A bundle of seventeen 4 mm air hoses has to pass a wearer's elbow without being caught in the joint. Please design the carrier that holds it there. One a year.

Take the elbow pivot as datum, with x forward along the forearm and z toward the back of the hand. The forearm's side bar offers two M4 threads at x = 31 and 51 mm, z = 0. Your part stands off that bar on two 16 mm spacers; the pivot's end reaches 13.7 mm out from the bar. Two bought P-clips carry the bundle, each held by one M4 screw: at x = 9.5, z = -5.6 and at x = -42, z = -14.6.

The load is a 20 N tug on the hoses in any direction. Indoor use, near skin.

The clips lie on a line that falls 10 degrees toward the rear, so a straight bar set at that slant reaches both. I laser-cut it from 4 mm stainless 304, 16 mm wide and 115 mm long, with 2 mm corners. These round only the outline: the laser leaves the edges of both faces square, and they could nick a hose or skin. So they are broken by 0.5 mm along the whole outline, with a file after cutting.

The two fixing holes are plain, 4.5 mm, and 20 mm apart. They are set on a line 10 degrees to the bar's own, which gives the slant with no bend and no adjustment. The clips' M4 holes are tapped straight into the bar: 4 mm is one diameter of thread, and no loose nut has to be held behind it.

On its 16 mm spacers the bar passes the pivot's end with 2.3 mm to spare. A 20 N tug outward at the rear clip acts 74 mm from the nearer fixing screw. That is 1.5 N m on a section 11.5 mm wide beside the hole, or 50 MPa with the outer edges broken.

CAD program (OpenSCAD, mm):

```openscad
// Hose rail. Stands off the forearm's side bar and leads the hoses behind the elbow.
//
// The origin lies midway between the fixing holes, 41 mm in front of the elbow pivot, on the face that meets the spacers.
// X runs forward along the slanted bar, Y across it toward the back of the hand, Z away from the side bar.

$fn = 96;

CLEAR = 4.5;  // M4 clearance
TAP = 4;      // M4 thread, nominal diameter
STRAP_T = 4;
RAIL_W = 16;
CORNER_R = 2;
HOSE_RAIL_X = [-95, 20];
HOSE_RAIL_SCREWS = [-215, -235];
HOSE_RAIL_SLANT = 10;
HOSE_RAIL_CLIPS = [-32, -84];
EDGE_BREAK = 0.5;  // filed after cutting, so that no edge nicks a hose or skin
HOSE_RAIL_MID = (HOSE_RAIL_SCREWS[0] + HOSE_RAIL_SCREWS[1]) / 2;
eps = 0.01;

function polar(r, angle) = [r * cos(angle), r * sin(angle)];

module bore(at, d) {
    translate([at[0], at[1], -eps])
        cylinder(d = d, h = STRAP_T + 2 * eps);
}

// Rounded strap with its outer edges broken on both faces
module strip() {
    hull()
        for (x = [HOSE_RAIL_X[0] + CORNER_R, HOSE_RAIL_X[1] - CORNER_R],
             y = [-1, 1] * (RAIL_W / 2 - CORNER_R))
            translate([x, y, 0]) {
                cylinder(r = CORNER_R - EDGE_BREAK, h = STRAP_T);
                translate([0, 0, EDGE_BREAK])
                    cylinder(r = CORNER_R, h = STRAP_T - 2 * EDGE_BREAK);
            }
}

difference() {
    strip();

    // Fixing holes
    for (x = HOSE_RAIL_SCREWS)
        bore(polar(x - HOSE_RAIL_MID, -HOSE_RAIL_SLANT), CLEAR);

    // Tapped holes for the hose clips
    for (x = HOSE_RAIL_CLIPS)
        bore([x, 0], TAP);
}
```
